- Large wheel of the first reduction, 5:1, in a patrol robot's axle drive.
- Driving pinion: 18 teeth, module 1, 20°, 15 mm wide, on an axis 54 mm away, at 3,000 rpm.
- Layshaft seat: 15.03 mm, with a round-ended key 5 mm wide and 12 long that stands 2 mm proud.
- Datum: the gearbox split. The case floor is 36 mm from it, and the next gear begins at 18 mm on the same side.
- A rotating carrier has its axis 65 mm from the layshaft's. Its neck is 15 mm in radius; its body, 30 mm in radius, begins 19.5 mm from the split on the same side.
- Torque on this wheel: 8 N m continuous, 24 peak, and 30 when the brake on the motor slips.
- Splashed with gear oil; runs up to 20 hours a day.
- 100 a year.

Five times 18 gives 90 teeth, and module 1 then fits the 54 mm exactly. The tips reach 46 mm, 4 mm clear of the carrier's neck. I make the wheel 13 mm wide, between 21 and 34 mm from the split, which leaves 3 mm to the next gear, 1.5 mm to the carrier's body, which the tips overlap, and 2 mm to the floor.

At 30 N m a tooth carries 667 N, about 117 MPa in bending. Long running hours matter more than that, so the teeth are hobbed in heat-treated 42CrMo4 and then hardened.

The bore is ground to 15 mm after hardening and pressed on with 0.03 mm of interference. The key alone would see 4 kN on 2 × 7 mm, 286 MPa, when the brake slips; the press fit shares that.

Five holes of 20 mm take 0.16 kg out of about 0.63. They leave a rim of nearly 7 mm under the teeth, and the keyway points between two of them, where the metal is thickest.

CAD program (build123d, mm):

```python
"""First gear. z = 0 is its face toward the case floor, 34 mm from the gearbox split; z runs toward the split."""

import math
from build123d import *

FAST_MODULE = 1
FAST_WHEEL = 90
FAST_FACE = (-34, -21)
BACKLASH = 0.1
BEARINGS = {"6001": (12, 17.1, 28, 8), "6002": (15, 20.4, 32, 9), "6004": (20, 27, 42, 12), "6005": (25, 32, 47, 12), "6202": (15, 21.4, 35, 11), "6203": (17, 24.4, 40, 12)}  # bore, inner ring, outside, width
Z = Vector(0, 0, 1)
BOTH = (1, -1)


def sin(degrees):
    return math.sin(math.radians(degrees))


def cos(degrees):
    return math.cos(math.radians(degrees))


def tan(degrees):
    return math.tan(math.radians(degrees))


def polar(radius, degrees):
    return Vector(radius * cos(degrees), radius * sin(degrees))


def teeth(module, count):
    """An involute spur wheel, 20 degrees, with a tooth on +x."""
    pitch_r = module * count / 2
    base, root, tip = pitch_r * cos(20), pitch_r - 1.25 * module, pitch_r + module

    def flank(r):
        pressure = math.acos(min(base / r, 1))
        return math.degrees((math.pi * module - BACKLASH) / 4 / pitch_r + tan(20) - math.radians(20) - math.tan(pressure) + pressure)

    low, edges = max(base, root), []
    for k in range(count):
        middle = 360 * k / count
        for s in BOTH:
            edges.append(Edge.make_three_point_arc(*(polar(r, middle + s * flank(r)) for r in (low, (low + tip) / 2, tip))))
            if low > root:
                edges.append(Edge.make_line(*(polar(r, middle + s * flank(r)) for r in (root, low))))
        edges.append(Edge.make_line(*(polar(tip, middle + s * flank(tip)) for s in BOTH)))
        edges.append(Edge.make_line(polar(root, middle + flank(root)), polar(root, middle + 360 / count - flank(root))))
    face = Face(Wire(edges))
    return face if face.normal_at().Z > 0 else -face


def bore(start, way, d, depth):
    return Solid.make_cylinder(d / 2, depth, Plane(start, z_dir=way))


def cut(*solids, frame=None):
    """Takes solids from the piece that is being built; frame is the piece's own place, if they stand in the robot's."""
    add([frame.inverse() * s if frame else s for s in solids], mode=Mode.SUBTRACT)


STEER_SHAFT_D = BEARINGS["6002"][0]


def keyed_bore(d, width, deep, start, length):
    """A hub's bore with its DIN 6885 keyway toward +x."""
    return bore(Z * start, Z, d, length) + Solid.make_box(d / 2 + deep, width + KEY_PLAY, length, Plane((0, -(width + KEY_PLAY) / 2, start)))


SMALL_KEY = (5, 12, 3, 2.3)
KEY_PLAY = 0.07  # D10 in the hub
FAST_HOLES = 20  # to lighten the gear

face = FAST_FACE[1] - FAST_FACE[0]
with BuildPart() as wheel:
    extrude(teeth(FAST_MODULE, FAST_WHEEL), face)
    cut(keyed_bore(STEER_SHAFT_D, SMALL_KEY[0], SMALL_KEY[3], 0, face))
    with PolarLocations(0.3 * FAST_MODULE * FAST_WHEEL, 5, 36):
        Hole(FAST_HOLES / 2)

result = wheel.part
```
